A worm turns a weld lance through a bought bronze wheel: module 1.5, 36 teeth, throated for a single-start right-hand worm of 18 pitch diameter. Heights are from the wheel's axis, up positive.

- Wheel torque 20 N m, peak 30, both ways, at up to 10 rpm. The lance must stay put when the motor is off.
- Lower bearing: 20 x 32 x 7, from -49 to -42. Upper bearing: 12 x 28 x 8, from 55 to 63. These two alone must locate the worm.
- Drive: a reducer's plain 14 mm shaft comes up from below to -26, with a 4 mm cross pin, 20 long, at -33.
- It is fitted from below through a 28 mm bore.
- Runs in grease in a closed case.
- 12 a year.

With one start on 18 mm the lead is 4.71 and the lead angle 4.8°, shallow enough to hold the lance at rest. The peak of 30 N m at the wheel's 27 mm radius pushes the worm endways with 1.1 kN, so both bearings seat against shoulders.

I turn it from 42CrMo4 in one piece and cut the thread on the lathe. The thread is 28 long. The necks beside it are 14.2, just under the root, so that the tool runs out clear. At 20 N m, bending there is about 40 MPa.

Below, the body swells to 23, which shoulders the lower bearing, leaves 4.4 of wall round the drive's bore at the pin (2.9 inside the bearing) and still passes the 28 bore. The reducer's shaft must not steer the worm, so its bore is 14.2 and the pin's hole 4.5: the pin turns the worm but lets it float. The bore ends 0.5 above the shaft's tip.

The model, in CadQuery:

```python
"""Worm. Single start, right-handed; z = 0 is the lance axis. Only its own bearings place it: it floats on the reducer's shaft and pin."""

import math
import cadquery as cq

TIGHT = 0.01
CENTRE_R, CENTRE_DEEP = 1.75, 3.03  # a 60 degree centre hole
MODULE = 1.5
TOOTH = math.pi * MODULE
SHAFT_D = 14
PILOT_H = 3
ROLL_SHAFT_L = 26
CASE_Z = 52
WORM_PD = 18
WORM_L = 28
WORM_LEAD = TOOTH
WORM_PIN_Z = -33
WORM_PIN_HOLE = 4.5
WORM_TOP_Z = 55
LOW_BEARING = (20, 32, 7)
TOP_BEARING = (12, 28, 8)


def half_section(points):
    """A turned piece's half section through (radius, z); a third number chamfers its corner."""
    eased = []
    for before, p, after in zip(points[-1:] + points[:-1], points, points[1:] + points[:1]):
        for q in (before, after) if len(p) > 2 else ():
            share = p[2] / math.dist(p[:2], q[:2])
            eased.append((p[0] + (q[0] - p[0]) * share, p[1] + (q[1] - p[1]) * share))
        if len(p) == 2:
            eased.append(p)
    return cq.Workplane("XZ").polyline(eased).close()


flank, tip, root = math.tan(math.radians(20)), WORM_PD / 2 + MODULE, WORM_PD / 2 - 1.25 * MODULE
foot, end = PILOT_H - CASE_Z, WORM_TOP_Z + TOP_BEARING[2] - 0.5
shoulder, neck, journal = foot + LOW_BEARING[2], root - 0.03, (TOP_BEARING[0] + TIGHT) / 2
width = lambda r: WORM_LEAD / 4 + (r - WORM_PD / 2) * flank
groove = cq.Workplane("XZ").polyline([(root, -width(root)), (tip + 0.2, -width(tip + 0.2)), (tip + 0.2, width(tip + 0.2)), (root, width(root))]).close()
turn = groove.sweep(cq.Workplane(obj=cq.Wire.makeHelix(WORM_LEAD, WORM_LEAD, WORM_PD / 2)), isFrenet=True)

part = half_section([(0, foot), ((LOW_BEARING[0] + TIGHT) / 2, foot, 0.5), ((LOW_BEARING[0] + TIGHT) / 2, shoulder), (11.5, shoulder), (11.5, -22, 0.5), (neck, -22), (neck, -WORM_L / 2),
                     (tip, -WORM_L / 2), (tip, WORM_L / 2), (neck, WORM_L / 2), (neck, WORM_TOP_Z), (journal, WORM_TOP_Z), (journal, end, 0.5),
                     (CENTRE_R, end), (0, end - CENTRE_DEEP)]).revolve(360, (0, 0, 0), (0, 1, 0))

# the reducer shaft's bore, with its lead-in
part = part.faces("<Z").workplane(origin=(0, 0, foot)).hole(SHAFT_D + 0.2, ROLL_SHAFT_L - PILOT_H + 0.5)
part = part.faces("<Z").edges(cq.selectors.RadiusNthSelector(0)).chamfer(0.5)

# the cross pin's hole
part = part.cut(cq.Workplane("YZ", origin=(-12, 0, WORM_PIN_Z)).circle(WORM_PIN_HOLE / 2).extrude(24))

# the thread, a turn at a time
for k in range(-4, 4):
    part = part.cut(turn.translate((0, 0, k * WORM_LEAD)))

result = part
```
